- Two hind flippers and a tail for a toy turtle. They don't move by themselves; they are there for the look, and children will bend and pull them.
- Datum: the hull's underside, X to the nose, Z up, mm.
- They sit on a shelf at z 9.4, from x −22.6 (the hull's wall) to −26.2 and 7.2 wide.
- Two pegs of 1.7 rise from the shelf at (−24.5, ±2) to z 11.1.
- The shell's rim comes down over the shelf last and stops at z 11.2.
- Room: 40 across, back to x −35, nothing below z 0.
- A 90 N pull may tear the limb, but the hull must stay closed.
- Bath water; 1,000,000 a year.

Nothing here moves, so both flippers and the tail can be one moulding on a common yoke: one piece to place instead of three. TPE bends under a child's fingers instead of levering on the hull. The 90 N pull is still to be tested.

The yoke is 1.9 mm thick on a shelf that leaves 1.8 mm under the rim, so the shell squeezes it by 0.1 mm and it can't rattle. Its holes are 1.5 mm on 1.7 mm pegs and grip them while the shell is still off.

The flippers droop from z 10.4 at the root to 6.6 at the tips, 33 mm across, and are at most 2.4 mm thick before the scales. The mould's parting follows that droop. Low round scales on the upper faces are part of the moulding.

The part in CadQuery (millimetres):

```python
"""Rear flippers."""

import math
import cadquery as cq

RIM_Z = 11.5  # underside of the rim before the shell is welded on and sinks by 0.3, to 11.2
SCALE_RELIEF = 0.2
PADDLE_ROWS = [(3.9, -23.2, -25.6, 10.4, 1.5), (6, -21.8, -25.8, 10.1, 2.1), (9, -20.3, -26.7, 9.4, 2.4), (11.5, -19.9, -27.9, 8.6, 2.2), (13.6, -21.8, -29.1, 7.7, 1.8), (15.3, -24.6, -29.5, 7, 1.4), (16.1, -26.7, -29.1, 6.7, 1), (16.4, -27.7, -28.5, 6.6, 0.5)]
PADDLE_SCALES = [(-22.6, 12.4), (-24.2, 13.3), (-25.8, 14.2), (-27.5, 14.9), (-24.4, 11.2), (-26, 12.2), (-27.6, 13.1), (-25.7, 10)]
PADDLE_SCALE_D = 1.5
TAIL_ROWS = [(-25.6, 2.1, 0.85), (-27.4, 2, 0.85), (-28.7, 1.5, 0.75), (-29.5, 0.9, 0.55), (-29.8, 0.3, 0.25)]  # x, half width, half thickness
SHELF_Z = 9.4
SHELF_X = (-22.6, -26.2)
YOKE_HALF, YOKE_T, YOKE_PLAY = 5, 1.9, 0.1
TAIL_PEG_AT, TAIL_PEG_D, TAIL_PEG_PRESS = (-24.5, 2), 1.7, 0.2
SIDES = (1, -1)  # left, right


def pair(x, y):
    return [(x, y), (x, -y)]


def eased(rows, steps=2):
    """Rows with more of them between, on smooth curves through the given ones."""
    ends = [[2 * a - b for a, b in zip(*rows[:2])], *rows, [2 * a - b for b, a in zip(*rows[-2:])]]
    curve = lambda t, a, b, c, d: b + t * (c - a + t * (2 * a - 5 * b + 4 * c - d + t * (3 * (b - c) + d - a))) / 2
    return [*([curve(i / steps, *v) for v in zip(*ends[k:k + 4])] for k in range(len(rows) - 1) for i in range(steps)), list(rows[-1])]


def oval(centre, one, other):
    """An ellipse from two of its half axes, which may lean."""
    turns = [math.radians(30 * k + 15) for k in range(12)]
    points = [cq.Vector(centre) + cq.Vector(one) * math.cos(t) + cq.Vector(other) * math.sin(t) for t in turns]
    return cq.Wire.assembleEdges([cq.Edge.makeSpline(points, periodic=True, parameters=list(range(13)))])


def paddle(side, lift=0):
    sections = [oval(((front + rear) / 2, side * y, z + lift), (0, 0, -thick / 2), ((front - rear) / 2, 0, 0)) for y, front, rear, z, thick in eased(PADDLE_ROWS)]
    return cq.Workplane(obj=cq.Solid.makeLoft(sections))


def make_rear_flippers():
    """Both rear flippers and the tail on one yoke."""
    middle = SHELF_Z + YOKE_T / 2
    scales = (
        cq.Workplane("XY")
        .pushPoints([place for scale_at in PADDLE_SCALES for place in pair(*scale_at)])
        .circle(PADDLE_SCALE_D / 2)
        .extrude(RIM_Z)
    )
    rear = (
        cq.Workplane("XY", origin=((SHELF_X[0] + SHELF_X[1] - YOKE_PLAY) / 2, 0, SHELF_Z))
        .box(SHELF_X[0] - SHELF_X[1] - YOKE_PLAY, 2 * YOKE_HALF, YOKE_T, centered=(True, True, False))
        .edges("|Z")
        .fillet(1)
    )
    for side in SIDES:
        rear = rear.union(paddle(side))
    for side in SIDES:
        rear = rear.union(scales.intersect(paddle(side, SCALE_RELIEF * 0.75)))
    tail = cq.Solid.makeLoft([oval((x, 0, middle), (0, 0, -thick), (0, width, 0)) for x, width, thick in eased(TAIL_ROWS)])
    peg_holes = (
        cq.Workplane("XY", origin=(0, 0, middle))
        .pushPoints(pair(*TAIL_PEG_AT))
        .circle((TAIL_PEG_D - TAIL_PEG_PRESS) / 2)
        .extrude(2, both=True)
    )
    return rear.union(cq.Workplane(obj=tail)).cut(peg_holes)


result = make_rear_flippers()
```
